- Sits on the rear end of one stator tooth. It keeps the coil off the steel and presents both coil ends to a circuit board. 200 V drive, warm winding.
- Datum: the stack's end face, z = 0, and the motor axis.
- Tooth: 4.4 mm wide between radii 17.05 and 24.6, with a tip 6.2 wide inside that, down to radius 16. Slot liners stand 2.4 mm out along its sides.
- Coil: 65 turns of 0.5 mm wire, machine-wound under tension.
- Circuit board: its near face lies at z 7.2 and it is 1.2 thick. Two 0.64 mm square pins, 5.5 long, meet it at radius 15.8, 15 degrees apart.
- Rotor: a ring of radius 14 turns up to z 2; from there to the board nothing is larger than radius 12.
- An aluminium wall surrounds the coils at radius 26.
- Twelve teeth share the circle, 30 degrees each.
- Quantity: 240,000 a year.

The piece is a small bobbin end with a pin carrier, so it is moulded, in flame-retardant glass-filled PBT.

A saddle 3 mm high covers the tooth's end, with 0.8 mm radii where the wire turns. It fits between the liners, which locate it. Cheeks 0.95 mm thick hold the coil on both sides. The outer one is 7.2 mm high, so it screens the coil from the aluminium wall and carries the board. The inner one stops at 6 mm to leave room for the wire wrapped round the pins.

The pins lie inside the tooth tip's radius, so a ledge reaches in to radius 14.4. It starts at z 2.6, beyond the rotor's ring. Each pin goes 2.5 mm into a round 0.8 mm hole, where only its corners bite, and ends 0.6 mm beyond the board for soldering. The saddle is cored from below to even out its walls.

The part in build123d (millimetres):

```python
"""Terminal insulator. The rear insulator: a ledge on its inner cheek carries the coil's two terminal pins."""

import math
from build123d import *

REAR_SEAT_D = 56
TEETH = 12
HALF_PITCH = 180 / TEETH
SHRINK = 0.09  # the stator's oversize for its shrink fit; here STATOR_D only sets how far a trimming block reaches
STATOR_D = REAR_SEAT_D + SHRINK
TOOTH_W = 4.4
TIP_BACK = 17.05
SLOT_FLOOR = 24.6
SADDLE_H, SADDLE_R, CHEEK_T, CHEEK_DRAFT = 3, 0.8, 0.95, 0.55
INNER_CHEEK_W, INNER_CHEEK_H, OUTER_CHEEK_H = 8.2, 6, 7.2
TERMINAL_R = 15.8
TERMINAL_D = 0.8
TERMINAL_IN = 2.5
TERMINALS = (-HALF_PITCH / 2, HALF_PITCH / 2)
LEDGE_FROM, LEDGE_W, LEDGE_UNDER = 14.4, 7, 2.6
TOP = (Align.CENTER, Align.CENTER, Align.MAX)
CUT = Mode.SUBTRACT


def tan(degrees):
    return math.tan(math.radians(degrees))


def polar(r, degrees):
    return r * math.cos(math.radians(degrees)), r * math.sin(math.radians(degrees))


def outline(points, plane=Plane.XY, rounded=(), radius=0):
    """A polygon; the corners whose numbers are in rounded get the radius."""
    with BuildSketch(plane) as sketch:
        turn = sum(a[0] * b[1] - a[1] * b[0] for a, b in zip(points, [*points[1:], points[0]]))
        Polygon(*(points if turn > 0 else points[::-1]), align=None)
        if rounded:
            fillet([v for v in sketch.vertices() if any(math.dist((v.X, v.Y), points[k]) < 1e-6 for k in rounded)], radius)
    return sketch.sketch


def half_section(points, rounded=(), radius=0):
    """The section of a round piece, as (radius, z)."""
    return outline(points, Plane.XZ, rounded, radius)


def window(x0, x1, y0, y1, plane=Plane.XY, radius=1):
    return outline([(x0, y0), (x1, y0), (x1, y1), (x0, y1)], plane, range(4), radius)


def saddle_pocket():
    """Cores the saddle out from below."""
    with BuildPart() as pocket:
        extrude(window(TIP_BACK + 0.3, SLOT_FLOOR - 0.4, 1 - TOOTH_W / 2, TOOTH_W / 2 - 1, radius=0.5), SADDLE_H - 1, taper=2)
    return pocket.part


def make_tooth_insulator():
    """Sits on a tooth's end between the liners, which lap its saddle and locate it. The outer cheek screens the coil from the housing."""
    w, lean, rim = TOOTH_W / 2, tan(CHEEK_DRAFT), SLOT_FLOOR + CHEEK_T
    side, top = SLOT_FLOOR * polar(1, HALF_PITCH)[1] - 0.05, w - SADDLE_H * lean
    with BuildPart() as part:
        revolve(half_section([(SLOT_FLOOR, 0), (rim, 0), (rim - OUTER_CHEEK_H * lean, OUTER_CHEEK_H), (SLOT_FLOOR + OUTER_CHEEK_H * lean, OUTER_CHEEK_H)]), Axis.Z)
        extrude(outline([(-side, 0), (side, 0), (side - OUTER_CHEEK_H * lean, OUTER_CHEEK_H), (OUTER_CHEEK_H * lean - side, OUTER_CHEEK_H)], Plane.YZ), STATOR_D, mode=Mode.INTERSECT)
        extrude(outline([(-w, 0), (w, 0), (top, SADDLE_H), (-top, SADDLE_H)], Plane.YZ.offset(TIP_BACK - CHEEK_T / 2), (2, 3), SADDLE_R), SLOT_FLOOR - TIP_BACK + CHEEK_T)
        with BuildSketch():
            with Locations((TIP_BACK - CHEEK_T / 2, 0)):
                Rectangle(CHEEK_T, INNER_CHEEK_W)
        extrude(amount=INNER_CHEEK_H, taper=CHEEK_DRAFT)
        add(saddle_pocket(), mode=CUT)
    return part.part


with BuildPart() as part:
    add(make_tooth_insulator())
    with BuildSketch(Plane.XY.offset(LEDGE_UNDER)):
        with Locations((LEDGE_FROM, 0)):
            Rectangle(TIP_BACK - CHEEK_T / 2 - LEDGE_FROM, LEDGE_W, align=(Align.MIN, Align.CENTER))
    extrude(amount=INNER_CHEEK_H - LEDGE_UNDER, taper=CHEEK_DRAFT)
    # under the ledge the cheek's draft turns round
    foot = TIP_BACK - CHEEK_T
    extrude(outline([(foot, 0), (foot + CHEEK_T / 2, 0), (foot + CHEEK_T / 2, LEDGE_UNDER), (foot - LEDGE_UNDER * tan(2), LEDGE_UNDER)], Plane.XZ), LEDGE_W / 2, both=True)
    with Locations(*[(*polar(TERMINAL_R, a), INNER_CHEEK_H) for a in TERMINALS]):
        Cylinder(TERMINAL_D / 2, TERMINAL_IN, align=TOP, mode=CUT)

result = part.part
```
